A closed roller chain at a walking robot's hip has no other means of taking up the slack in one of its runs. This piece presses on that run from inside the loop.

- It mounts on a flat post face with one M5 screw, which is the datum.
- The chain's middle plane is 14.5 mm from that face, and the chain is 7.9 mm wide over its pins.
- The run's pitch line passes 20.4 mm from the screw. The link plates are 6 mm deep.
- It must be adjustable by hand, from no contact to a bow of at least 3 mm.
- The chain slides over it by small strokes, without oil, and pushes back with about 40 N at 1 mm of bow.
- One piece a year.

The simplest adjuster is a lobe that swings about its own screw. I mill it from acetal, which slides on steel links without oil and doesn't wear them.

It is a slot-shaped block, 11 mm wide, with the centres of its rounded ends 16 mm apart. Its far end reaches 16 + 5.5 = 21.5 mm from the screw, while the chain's inner edge lies 20.4 − 3 = 17.4 mm away. Swung fully out, it would bow the run by 4.1 mm. The round end gives the links a smooth crest at any setting.

The block is 18.5 mm tall, so it just covers the chain's outer edge at 14.5 + 3.95 mm. A plain 5.5 mm hole takes the screw. The push grows with the bow and turns the shoe hardest near 3 mm, where 120 N acts 5.8 mm from the screw. That is 0.7 N m. The sliding chain also drags the crest along with 0.2 × 120 = 24 N, 20.4 mm from the screw, which adds 0.5 N m on every other stroke. Friction must hold the 1.2 N m, which asks for 1.2 / (0.2 × 0.004) = 1500 N of clamping.

Acetal creeps, though, and loses about half its clamping within weeks, so the screw must start at 3000 N. Under an ordinary M5 washer, 10 mm across, that is 55 MPa, close to acetal's yield at about 65 MPa, and the shoe would work loose. So I lay a large M5 washer, 15 mm across, on the shoe, which brings this down to 31 MPa, although it overhangs the sides. The ordinary washer goes on top of it, under the screw's head, and keeps it from dishing. The screw is tightened to 3 N m, and again whenever the chain is checked.

The model, in build123d:

```python
"""Chain shoe."""

from functools import cache
from build123d import *

TUBE = 25
CLEAR = {1.6: 1.8, 3: 3.4, 4: 4.5, 5: 5.5, 6: 6.6}  # ISO 273
SHOE_L = 16
SHOE_R = 5.5
CHAIN_Y = 27  # from the middle of the post, which is TUBE thick
HANG = (Align.CENTER, Align.CENTER, Align.MAX)


def hole(d, depth, *mouths, lead=0):
    with Locations(*mouths):
        Cylinder(d / 2, depth, align=HANG, mode=Mode.SUBTRACT)
        if lead:
            Cone(d / 2, d / 2 + lead, lead, align=HANG, mode=Mode.SUBTRACT)


SHOE_H = CHAIN_Y - TUBE / 2 + 4


@cache
def make_chain_shoe():
    """Swung about its screw until it takes up the closed chain's slack"""
    with BuildPart() as shoe:
        with BuildSketch():
            with Locations((SHOE_L / 2, 0)):
                SlotCenterToCenter(SHOE_L, 2 * SHOE_R)
        extrude(amount=SHOE_H)
        hole(CLEAR[5], SHOE_H, Pos(0, 0, SHOE_H))  # its screw bears on a large washer, 15 across, since acetal creeps
    return shoe.part


result = make_chain_shoe()
```
